- Job: the foot piece of a powered leg brace. It cups the heel, carries the sole and passes the wearer's weight to two ankle hinges.
- Datum: floor under the sole; ankle axis 103 mm above it at x = 0, x toward the toes.
- Foot: 250 mm long, on a 5 mm pad, with a 4 mm liner round the heel.
- Hinge arms, one each side: 20 mm wide, 5 mm thick, inner face 51.2 mm from the mid-plane. They point down and 16° to the rear, end 70 mm from the axis, and have screw holes at 34 and 62 mm. The 34 mm hinge discs turn freely over 30° between two stops; on a stop, the arms take the moment.
- Instep strap anchors: one 4 mm rivet each side at x = 64, height 19, 54 mm out; pull 64° above forward. Each anchor is a triangular tab, 45 mm wide, that holds a loop of 3 mm wire with its bar 15 mm from the rivet.
- Two toe sensors at x = 138, 16 mm each side, with thin tails to x = 93 and a lead leaving at the left arch.
- Load: 736 N at x = 136, so 50 N·m in each arm.
- Indoors, sweat. 10 a year.

Ten a year pays for no mould, and the arms need deep local shapes, so I print it in PA12 powder, sole down, with a 3 mm wall.

The arms decide the sides. Two screws 28 mm apart would each see 1.8 kN. Instead each arm lies in a raised channel with 4 mm walls and 0.2 mm of room for a bedding of epoxy. Over the 46 mm or so of flank between the hinge's clearance and the arm's rounded end, two opposed half-lengths carry 50 N·m at about 19 MPa. The screw holes are 8.2 mm, for metal sleeves, so that the screws don't squeeze nylon.

The heel cup stands about 97 mm high. The side then drops ahead of the ankle, but stays 22 mm high from x = 106 to the load at x = 136. With a rim only 8 mm high at x = 119, 736 N acting 17 mm further forward would bend a section modulus of about 150 mm³: 83 MPa in the rim, where PA12 bears under 50. With the higher side, the hardest-worked section is at x = 89, where the same load acts 47 mm further forward on about 1150 mm³: 30 MPa. By x = 152 the side is down to 6 mm, so that the liner's lower edge passes over it, and only the sole with this low rim runs under the toes. A 19 mm radius is cut clear round each hinge disc.

The strap anchors get flat pads, spot-faced inside to 3 mm for a washer. A pocket and a groove 1.4 mm deep sink the sensor lead, so the wearer doesn't stand on it; 1.6 mm of sole remains below, but only 0.8 mm at the groove's left end, where the sole's edge curves up off the floor.

Bare nylon can slip on a smooth or damp floor, so I glue a 2 mm rubber sheet under the sole's flat part. That raises the ankle by 2 mm, to 105 mm above the floor; the heights in the program count from the nylon.

The part in CadQuery (millimetres):

```python
"""Foot shell."""

import math
import cadquery as cq

ANKLE_HEIGHT = 103  # heights count from the nylon; a 2 mm rubber sheet is glued under the sole
SIDES = (-1, 1)  # right, left
WALL = 3
FOOT_TRIM = [(-80, 98, 0), (-15, 93, 0), (13, 86, 6), (23, 46, 26), (106, 22, 30), (141, 22, 8), (150, 6, 6), (190, 3.4, 0), (190, -5, 0), (-80, -5, 0)]  # the side stays high as far as the load at x = 136, then passes under the liner
FOOT_PLAN = [(-71, 0), (-65, 22), (-50, 38), (-22, 46.5), (12, 48), (50, 50), (88, 54), (124, 56), (156, 51), (178, 30), (185, 0)]
FOOT_TOP, HEEL_TUCK, SOLE_RADIUS = 110, 9, 14
SLEEVE_PLAY = 0.2
ANCHOR_REACH = 15
ANCHOR_LENGTH = 45
ANCHOR_RADIUS = 10
ANCHOR_PAD = 3
LOOP_WIRE = 3
RIVET_HOLE = 4.2
STRAPS = {"foot": (64, 54, 19, 64, 0, 80)}
SHIM = 0.2
CHANNEL_PLAY, CHANNEL_WALL, CHANNEL_DEPTH, ARM_SLEEVE_D = 0.2, 4, 20, 8
ANKLE_Y = 46
ANKLE_PLATE = 5
ANKLE_D = 34
ARM_WIDTH = 20
LOWER_ARM_LEAN = 164
LOWER_ARM_SCREWS = (34, 62)
ARM_END = 8
SOLE_GROOVE, SOLE_POCKET, GROOVE_DEPTH = [(89, 16), (48, 38)], (11, 40), 1.4  # the toe sensors' flat lead lies sunk in the sole, and leaves it at the arch
WIDE_WASHER = (4.3, 12, 1)
LOWER_ARM = cq.Location((0, 0, ANKLE_HEIGHT), (0, 1, 0), -LOWER_ARM_LEAN)
LOWER_ARM_Y = ANKLE_Y + ANKLE_PLATE + SHIM


def outward(side, x, y, z):
    """On the right (-1) or left (1) side, with z pointing away from the leg."""
    return cq.Location(cq.Plane(origin=(x, side * y, z), xDir=(1, 0, 0), normal=(0, side, 0)))


def strap_place(name):
    """Midway between a strap's two rivets: x along its pull, z along its width."""
    x, _, z, pull, _, _ = STRAPS[name]
    return cq.Location((x, 0, z), (0, 1, 0), -pull)


def anchor_place(name, side):
    """On the shell at the rivet: x toward the loop, z away from the leg."""
    _, y, _, _, toe_in, _ = STRAPS[name]
    return strap_place(name) * outward(side, 0, y, 0) * cq.Location((0, 0, 0), (0, 1, 0), toe_in)


def sole_plan(half, inset=0, tuck=0, z=0):
    """A foot's outline from its left half, heel to toe; tuck draws the heel forward."""
    plan = [(x, -y) for x, y in half] + half[-2:0:-1]
    ring = [cq.Vector(x + tuck * max(x / half[0][0], 0), y, z) for x, y in plan]
    ring = [p + cq.Vector(0, 0, 1).cross(b - a).normalized() * inset for a, p, b in zip(ring[-1:] + ring, ring, ring[1:] + ring[:1])]
    closed = half + half[-2::-1]
    spans = [math.dist(a, b) for a, b in zip(closed, closed[1:])]
    parameters = [float(sum(spans[:k])) for k in range(len(spans) + 1)]
    return cq.Wire.assembleEdges([cq.Edge.makeSpline(ring, periodic=True, parameters=parameters)])


def foot_body(inset=0):
    body = cq.Solid.makeLoft([sole_plan(FOOT_PLAN, inset, 0, inset), sole_plan(FOOT_PLAN, inset, HEEL_TUCK, FOOT_TOP + inset)], True)
    return cq.Workplane(obj=body).faces("<Z").edges().fillet(SOLE_RADIUS - inset)


def arm_channel(arm, side, end, y, sunk=0):
    """The raised channel of a shell that an ankle arm lies in; with sunk, the room inside it."""
    width, start = ARM_WIDTH + 2 * (CHANNEL_PLAY + CHANNEL_WALL - sunk), ANKLE_D / 2 - 10
    length = end + ARM_END + CHANNEL_PLAY + CHANNEL_WALL - sunk - start
    pad = mound(width, length, 8 + CHANNEL_WALL - sunk, CHANNEL_DEPTH, 0 if sunk else 12, 0.2 if sunk else 2)
    return pad.moved(arm * outward(side, 0, y - sunk, start + length / 2))


def side_view(corners):
    """An outline in x and z, drawn right through the leg, from corners (x, z, radius)."""
    view = cq.Workplane("XZ", origin=(0, 120, 0)).polyline([(x, z) for x, z, _ in corners]).close().extrude(240)
    for x, z, radius in corners:
        if radius:
            view = view.edges(cq.selectors.NearestToPointSelector((x, 0, z))).fillet(radius)
    return view


def mound(length, width, corner, depth, slope, edge):
    """A raised pad under z = 0 with sloping flanks and a rounded edge."""
    top = cq.Sketch().rect(length, width).vertices().fillet(corner).reset().faces().val().outerWire()
    if slope:
        foot = top.offset2D(depth * math.tan(math.radians(slope)), "intersection")[0]
        pad = cq.Solid.makeLoft([top, foot.moved(cq.Location((0, 0, -depth)))], True)
    else:
        pad = cq.Solid.extrudeLinear(top, [], cq.Vector(0, 0, -depth))
    return pad.fillet(edge, pad.faces(">Z").Edges())


def anchor_pad(place, beyond=LOOP_WIRE + 0.5):
    """A flat triangular pad with a round tip at the rivet and its base so far beyond the loop's bar."""
    radius, half, reach = ANCHOR_RADIUS, ANCHOR_LENGTH / 2, ANCHOR_REACH + beyond
    shoulder = ANCHOR_REACH - 4
    lean = math.atan2(shoulder, half) + math.asin(radius / math.hypot(shoulder, half))
    pad = (
        cq.Workplane("XY")
        .polyline([(reach, -half), (reach, half), (shoulder, half), (-radius / math.cos(lean), 0), (shoulder, -half)])
        .close()
        .extrude(-8)
        .edges("<X").fillet(radius)
    )
    return pad.val().moved(place)


def rivet_holes(places):
    """A hole for each anchor's rivet, spot-faced from inside for its washer."""
    return [hole for place in places for hole in holes([place], RIVET_HOLE, 9) + holes([place], WIDE_WASHER[1] + 1, 10 + ANCHOR_PAD, -ANCHOR_PAD)]


def holes(places, diameter, depth, start=1):
    """Holes that go down from each place."""
    return [cq.Solid.makeCylinder(diameter / 2, depth + start, cq.Vector(0, 0, start), cq.Vector(0, 0, -1)).moved(place) for place in places]


def hinge_room():
    """Room for the ankle's discs."""
    return cq.Workplane("XZ", origin=(0, 70, ANKLE_HEIGHT)).circle(ANKLE_D / 2 + 2).extrude(140)


def sole_groove():
    """Room for the toe sensors and their lead."""
    (x1, y1), (x2, y2) = SOLE_GROOVE
    floor = WALL - GROOVE_DEPTH
    pocket = cq.Workplane("XY", origin=(x1, 0, floor)).rect(*SOLE_POCKET).extrude(WALL).edges("|Z").fillet(3)
    lead = (
        cq.Workplane("XY", origin=((x1 + x2) / 2, (y1 + y2) / 2, floor))
        .slot2D(math.hypot(x2 - x1, y2 - y1) + 5, 5, math.degrees(math.atan2(y2 - y1, x2 - x1)))
        .extrude(WALL)
    )
    return pocket.union(lead)


def together(solids):
    return cq.Workplane("XY").newObject(solids)


channel_y = LOWER_ARM_Y + ANKLE_PLATE + CHANNEL_WALL
anchors = [anchor_place("foot", side) for side in SIDES]

shell = (
    foot_body()
    .union(together([arm_channel(LOWER_ARM, side, LOWER_ARM_SCREWS[1], channel_y) for side in SIDES]))
    .intersect(side_view(FOOT_TRIM))
    .union(together([anchor_pad(place) for place in anchors]))
    .cut(foot_body(WALL))
    .cut(together([arm_channel(LOWER_ARM, side, LOWER_ARM_SCREWS[1], channel_y, CHANNEL_WALL) for side in SIDES]))
    .cut(sole_groove())
    .cut(hinge_room())
    .cut(together(holes([LOWER_ARM * outward(side, 0, channel_y, z) for side in SIDES for z in LOWER_ARM_SCREWS], ARM_SLEEVE_D + SLEEVE_PLAY, CHANNEL_WALL + 1)))
    .cut(together(rivet_holes(anchors)))
)

result = shell
```
